We need the front plate of the camera pod on a robotic mower, 30,000 a year, for use in sun and rain. Measure from the top centre of the pod's front edge, down along its straight part and back square to it: the pod tips 15.5° forward, so that the camera looks down. The pod's roof is 2.5 mm thick. The pod's opening is 81 mm wide inside at the top and 85 mm at the bottom, about 66 mm down, where a domed hood ends it; the dome has a radius of 430 mm about a point 485 mm down and 109 mm back. Its front edge runs straight down for 23 mm, steps back 8.5 mm by 34.5 mm down, then leans back slightly. Two ribs inside, 69 mm apart, stop the plate's back 3 mm behind that edge. The plate carries a cover glass of 70 x 16 x 1 mm and a stereo camera, both centred 12.5 mm down. The camera's 11 mm lens barrels are 50 mm apart and end 2 mm back, its front lies 5.2 mm back, and its two screw seats, 24 mm apart, lie 13 mm back in wells 6.6 mm wide. The space between glass and lenses must stay dry.

The plate has to hold glass and camera in line and shut the room between them. I mould it in ASA, which stands sunlight, 2.5 mm thick and following the pod's step 0.5 mm behind its edge.

The glass lies flush in a seat 1 mm deep, with 0.2 mm of play all round, which glue fills to keep the rain out. Behind it, each lens has an 11.4 mm hole that opens into a collar of 13.4 mm bore. An O-ring of 1.5 mm cord sits there in a 1.2 mm gap round the barrel, so it is squeezed by a fifth and keeps damp out.

Two bosses reach back to the camera's screw seats, with pilot holes for 2.9 mm screws. The outline leaves at least 0.1 mm to the pod's walls for glue. The top edge is cut to a flat, 0.6 mm short of the pod's roof: the gate is there, and its vestige needs that room.

The part in FreeCAD (millimetres):

```python
"""Pod face. In the camera's frame, whose origin is the top centre of the pod's front edge.

HOOD_TOP and POD_AT are in the mower's frame: x runs aft and z up, from the ground under the rear axle.
"""

import FreeCAD as App
import Part
from FreeCAD import Vector
from math import atan2, copysign, cos, radians, sin, tan

THIN = 2.5
RIB_DRAFT = 0.6
SEAM = 0.4  # the glass's play in its seat, both sides together
GATE_GAP = 0.6  # between a gate's flat and the next piece: room for its vestige
SMALL_BOSS_R, SMALL_PILOT_R = 3, 1.15  # for 2.9
SIDES = (-1, 1)
HOOD_TOP = ((-210, 0, -207), 430)
POD_AT = (-445, 0, 231)
POD_TILT = 15.5
POD_SIDE = 43
POD_FRONT = [(0, 10), (0, -23, 2), (8.5, -34.5, 2), (11.5, -80)]
LENS_DOWN, LENS_Y, LENS_R, GLASS = 12.5, 25, 5.5, (70, 16)
FACE_BACK = 0.5 + THIN
CAMERA_FRONT = 5.2
CAMERA_SEAT = 13
CAMERA_SCREW_Y = 12


def outline(corners, inset=0.0, z=0.0):
    """A closed wire through the corners, moved inward by inset; its radii stay concentric."""
    spots = [(Vector(c[0], c[1], z), c[2] if len(c) > 2 else 0) for c in corners]
    if sum(a.cross(b).z for (a, _), (b, _) in zip(spots, spots[1:] + spots[:1])) < 0:
        spots.reverse()
    bends = []
    for (a, _), (b, radius), (c, _) in zip(spots[-1:] + spots[:-1], spots, spots[1:] + spots[:1]):
        u, v = (b - a).normalize(), (c - b).normalize()
        turn = atan2(u.cross(v).z, u.dot(v))
        b = b + Vector(-u.y - v.y, u.x + v.x, 0) * (inset / (1 + u.dot(v)))
        r = max(radius - copysign(1, turn) * inset, 0.4) if radius else 0
        run = r * abs(tan(turn / 2))
        bends.append((b - u * run, b + (v - u).normalize() * (r / cos(turn / 2) - r) if r else None, b + v * run))
    edges = []
    for (start, middle, end), (onward, _, _) in zip(bends, bends[1:] + bends[:1]):
        if middle is not None:
            edges.append(Part.Arc(start, middle, end).toShape())
        edges.append(Part.LineSegment(end, onward).toShape())
    return Part.Wire(edges)


def oblong(u, v, long, wide, radius=0):
    return [(u + a * long / 2, v + b * wide / 2, radius) for a, b in ((-1, -1), (1, -1), (1, 1), (-1, 1))]


def prism(corners, z0, z1, inset=0.0, draft=0.0, datum=None):
    """An outline extruded from z0 to z1. It has its size at datum (z0), and narrows toward +z by draft."""
    if not draft:
        return Part.Face(outline(corners, inset, z0)).extrude(Vector(0, 0, z1 - z0))
    lean = lambda z: inset + (z - (z0 if datum is None else datum)) * tan(radians(draft))
    return Part.makeLoft([outline(corners, lean(z), z) for z in (z0, z1)], True, True)


def post(x, y, tip, root, radius, draft=RIB_DRAFT):
    """A round boss or core pin: it has its radius at the tip, and grows toward the root."""
    way = Vector(0, 0, copysign(1, root - tip))
    seat, long = Vector(x, y, tip), abs(root - tip)
    if draft:
        return Part.makeCone(radius, radius + long * tan(radians(draft)), long, seat, way)
    return Part.makeCylinder(radius, long, seat, way)


def bore(x, y, z0, z1, radius):
    return post(x, y, z0, z1, radius, 0)


def ball(centre, radius):
    """A sphere whose seam and poles lie away from the plate."""
    return Part.makeSphere(radius, Vector(*centre), Vector(0, 1, 0))


def pod_plane():
    """The camera's frame: x across, y up the pod's face, z backward along the line of sight."""
    c, s = cos(radians(POD_TILT)), sin(radians(POD_TILT))
    return App.Placement(Vector(*POD_AT), App.Rotation(Vector(0, 1, 0), Vector(-s, 0, c), Vector(c, 0, s), "ZXY"))


def pod_section():
    return [(-POD_SIDE, 0, 12), (POD_SIDE, 0, 12), (POD_SIDE + 3, -90), (-POD_SIDE - 3, -90)]


def before_pod(back=0.0):
    """What lies ahead of the pod's stepped face, moved back by back; in the camera's frame."""
    return prism([*POD_FRONT, (-60, -80), (-60, 10)], -80, 80, -back).rotated(Vector(0, 0, 0), Vector(0, 1, 0), -90)


def over_hood(gap):
    return ball(HOOD_TOP[0], HOOD_TOP[1] + gap)


face = prism(pod_section(), 0, 20, THIN + 0.1, -RIB_DRAFT, 14)
face = face.common(before_pod(FACE_BACK))
face = face.cut(before_pod(0.5))
face = face.cut(over_hood(0.3).transformed(pod_plane().inverse().toMatrix()))
face = face.fuse([post(s * CAMERA_SCREW_Y, -LENS_DOWN, CAMERA_SEAT, 2, SMALL_BOSS_R) for s in SIDES]).removeSplitter()
face = face.cut([post(s * CAMERA_SCREW_Y, -LENS_DOWN, 4, CAMERA_SEAT + 1, SMALL_PILOT_R - 0.1, 0.5) for s in SIDES])
face = face.fuse([post(s * LENS_Y, -LENS_DOWN, CAMERA_FRONT - 0.1, 2, LENS_R + 2.6) for s in SIDES]).removeSplitter()
face = face.cut([bore(s * LENS_Y, -LENS_DOWN, FACE_BACK, CAMERA_FRONT, LENS_R + 1.2) for s in SIDES])  # for O-rings 11 x 1.5, which shut the room behind the glass
face = face.cut(prism(oblong(0, -LENS_DOWN, GLASS[0] + SEAM, GLASS[1] + SEAM, 4), -1, 1.5))  # the glass's seat
face = face.cut([bore(s * LENS_Y, -LENS_DOWN, -1, FACE_BACK + 1, LENS_R + 0.2) for s in SIDES])
face = face.cut(prism(oblong(0, 0, 4 * POD_SIDE, 2 * (THIN + GATE_GAP)), 0, 20, 0, RIB_DRAFT, FACE_BACK))  # the gate's flat, which the glue covers

result = face.removeSplitter()
Part.show(result)
```
